Carry one quadcopter motor and its speed controller on an arm tube. The datum is the rotor axis, with x outward along the arm.

The motor's base is 46 mm across, with four M3 threads on a 25 mm circle, 4 mm deep, taking M3 × 6 screws from below. Its three 8 mm air inlets lie on a 34 mm circle at 0°, 90° and 270°; the motor leads leave inward. Its shaft ends in an 8 mm collar, 0.5 mm above the plate, which must turn freely. Two clamps hold the plate at x = ±33, each by M3 bolts at y = ±13. A 3 mm dowel sits on the centreline at x = −33 on right arms and +33 on left arms.

The controller, 70 × 26 mm, is centred at x = −87 and needs air from below. A tie and a rubber pad 16 mm long hold it and the plate to the tube at x = −95. Thrust is 32 N and torque 0.78 N·m. Make 1,200 a year, as light as you can.

Everything lies in one plane, so a flat plate does the job, laser-cut but for its chamfers and its two dowel holes. The holes are a slip fit, 3.05 mm for a 3 mm pin, and a laser holds only about 0.1 mm, so they are cut to 2.7 mm and reamed. In 7075-T6 it is 2 mm thick, which leaves the M3 × 6 screws exactly the 4 mm of thread in the motor.

Thrust between the clamps bends it with 32 × 66 / 4 = 528 N·mm. Across the rotor axis the openings leave 19 mm of width, so the stress is 42 MPa at most, even without help from the motor's base.

The outline is a 46 mm disc under the motor, 34 mm wide at the clamps, and a 28 mm tail that runs to x = −129 under the controller. Two slots 18 mm wide let air reach the controller and save mass. Between them an 18 mm bridge stays for the pad and tie. Sharp edges on the tail can saw through the nylon tie, which alone holds the controller, and sharp slots can chafe the controller's sleeve. So the plate's outline and both slots have a 0.3 mm chamfer on both faces. There is a dowel hole at both x = −33 and +33, so one plate fits right and left arms.

The part in CadQuery (millimetres):

```python
"""Motor plate."""

import math
import cadquery as cq

CORNERS = {"front right": (1, 1), "front left": (-1, 1), "rear right": (1, -1), "rear left": (-1, -1)}
M3_CLEAR = 3.4
DOWEL_SLIP = 3.05
PLATE_T = 2
PLATE_EDGE = 0.3  # outline and slots are chamfered, for the tie and the controller's sleeve
CLAMP_S = 33
CLAMP_BOLT = 13
MOUNT_TAIL, MOUNT_TAIL_W, MOUNT_W, MOUNT_R, MOUNT_END, MOUNT_T = 129, 28, 34, 23, 38, PLATE_T
MOUNT_SHOULDER, MOUNT_RAMP, MOUNT_FILLET = 40, 5, 3
MOUNT_OPEN = 11  # under the motor's shaft
MOUNT_SLOT_W, MOUNT_SLOTS = 18, {-65: 42, -114.5: 21}  # air to the controller: middle, length
MOUNT_DOWEL = {1: -CLAMP_S, -1: CLAMP_S}  # a dowel through plate, clamp and tube sets the rotor upright: in the inner clamp on the right, the outer on the left
MOTOR_PCD = 25
INLET_D, INLET_PCD, INLET_ANGLES = 8, 34, (0, 90, 270)  # cooling air, through plate and base; the leads leave on the fourth side
MOTOR_SCREWS = [(MOTOR_PCD / 2 * math.cos(math.radians(a)), MOTOR_PCD / 2 * math.sin(math.radians(a))) for a in range(45, 360, 90)]


def polar(radius, angle):
    return radius * math.cos(math.radians(angle)), radius * math.sin(math.radians(angle))


INLETS = [polar(INLET_PCD / 2, a) for a in INLET_ANGLES]
CLAMP_BOLTS = [(sx * CLAMP_S, sy * CLAMP_BOLT) for sx, sy in CORNERS.values()]


def motor_plate_blank():
    half = [(MOUNT_END, MOUNT_W / 2), (-MOUNT_SHOULDER, MOUNT_W / 2), (-MOUNT_SHOULDER - MOUNT_RAMP, MOUNT_TAIL_W / 2), (-MOUNT_TAIL, MOUNT_TAIL_W / 2)]
    return (
        cq.Workplane("XY")
        .polyline(half + [(x, -y) for x, y in half[::-1]])
        .close()
        .extrude(-MOUNT_T)
        .union(cq.Workplane("XY").circle(MOUNT_R).extrude(-MOUNT_T))
        .edges("|Z")
        .fillet(MOUNT_FILLET)
    )


plate = motor_plate_blank()
for x, length in MOUNT_SLOTS.items():
    plate = plate.cut(cq.Workplane("XY").center(x, 0).slot2D(length, MOUNT_SLOT_W).extrude(-MOUNT_T))

plate = (
    plate.faces("|Z")
    .edges()
    .chamfer(PLATE_EDGE)
    .faces(">Z")
    .workplane(origin=(0, 0, 0))
    .hole(MOUNT_OPEN)
    .pushPoints(INLETS)
    .hole(INLET_D)
    .pushPoints(MOTOR_SCREWS + CLAMP_BOLTS)
    .hole(M3_CLEAR)
    .pushPoints([(s, 0) for s in MOUNT_DOWEL.values()])
    .hole(DOWEL_SLIP)
)

result = plate
```
